We need the panel that closes the rear opening of a robot vacuum's shell and lets the fan's air out. Measure from the robot's vertical axis and the floor, x to the right, y forward.

The shell's outer face has a radius of 175 mm at z 8 and leans in by 0.8° going up; the panel continues it. The opening runs from z 8 to z 68.8. At its foot it spans 55.9° about the rear centre line, and its sides lean in by 0.5° going up. Three fins back the panel's upper edge, 2.6 mm inside the outer face.

Two chassis bosses, at (72, -147) and (-45, -158), have their tops at z 26 and take 2.2 mm screws from above. The exhaust duct's rim also follows 2.6 mm inside the outer face, from about x 6 to 63 and z 16.5 to 66.5. Up to 9 l/s leaves there. Nothing thicker than 3 mm may get in. Volume: 100,000 a year.

The panel has to pass air, keep objects out and look like part of the shell. I mould it in ABS and open the mould straight to the rear, so that all the slots form without slides.

There are 60 slots in seven staggered rows, each 2.4 mm high and up to 12 mm wide. About twenty lie before the duct. At 28 mm² each they give 560 mm², so 9 l/s leaves at some 16 m/s. The others carry the pattern across the panel.

The wall is 2.5 mm and ends 0.1 mm short of fins and duct. An arc of 55.4° leaves about 0.8 mm at each side at the foot and 0.2 mm at the top, and the top edge at z 68.5 leaves 0.3 mm. Two ears, 2 mm thick at the screws, reach inward onto the bosses. Their holes are upright, across the mould's opening, so side pins core them.

The part in CadQuery (millimetres):

```python
"""Vent panel. Moulded along z, which points to the rear."""

import math
import cadquery as cq


def polar(r, angle, centre=(0, 0)):
    return (centre[0] + r * math.cos(math.radians(angle)), centre[1] + r * math.sin(math.radians(angle)))


def slope(angle):
    return math.tan(math.radians(angle))


WALL = 2.5
RIB_DRAFT = 0.5
SMALL = 2.2  # thread-forming screws
CLEAR = {SMALL: 2.5}
R = 175
LOW, TOP = 8, 84
SKIRT_DRAFT = 0.8
VENT_ARC, VENT_TOP = 55.4, 68.5
VENT_ROWS, VENT_ROW_Z, VENT_ROW_PITCH = 7, 23.5, 6.7
VENT_SLOT, VENT_SLOT_H, VENT_SLOT_PITCH = 4, 2.4, 6  # degrees, mm, degrees
VENT_EARS = [(72, 147), (-45, 158)]  # x, z of the screws
VENT_EAR_Z = 24


def skirt_r(y):
    return R - (y - LOW) * slope(SKIRT_DRAFT)


def skirt(inset=0, low=LOW, top=TOP):
    """The solid inside the drafted side wall."""
    return (
        cq.Workplane("XY")
        .polyline([(0, low), (skirt_r(low) - inset, low), (skirt_r(top) - inset, top), (0, top)])
        .close()
        .revolve(360, (0, 0, 0), (0, 1, 0))
    )


sector = (
    cq.Workplane("XZ")
    .polyline([(0, 0)] + [polar(R + 20, 90 + side * VENT_ARC / 2) for side in (-1, 0, 1)])
    .close()
    .extrude(-TOP)
)
panel = skirt(0, LOW, VENT_TOP).cut(skirt(WALL, LOW - 1, TOP)).intersect(sector)
panel = panel.faces(">Y").edges("%LINE").fillet(2)

slots = cq.Workplane("XY", origin=(0, 0, 140))
for row in range(VENT_ROWS):
    count = 9 - row % 2
    for k in range(count):
        x0, x1 = (polar(R, 90 - (k - (count - 1) / 2) * VENT_SLOT_PITCH - end * VENT_SLOT / 2)[0] for end in (-1, 1))
        slots = slots.moveTo((x0 + x1) / 2, VENT_ROW_Z + row * VENT_ROW_PITCH).slot2D(x1 - x0, VENT_SLOT_H)
panel = panel.cut(slots.extrude(40))

# two ears
for x, z in VENT_EARS:
    ear = (
        cq.Workplane("back", origin=(x, VENT_EAR_Z + 3, z + 12))
        .rect(8, 2.2)
        .extrude(16, taper=RIB_DRAFT)
        .intersect(skirt(WALL / 2))
    )
    panel = panel.union(ear)

holes = (
    cq.Workplane("XZ", origin=(0, VENT_EAR_Z, 0))
    .pushPoints(VENT_EARS)
    .circle(CLEAR[SMALL] / 2)
    .extrude(-5)
)
result = panel.cut(holes)
```
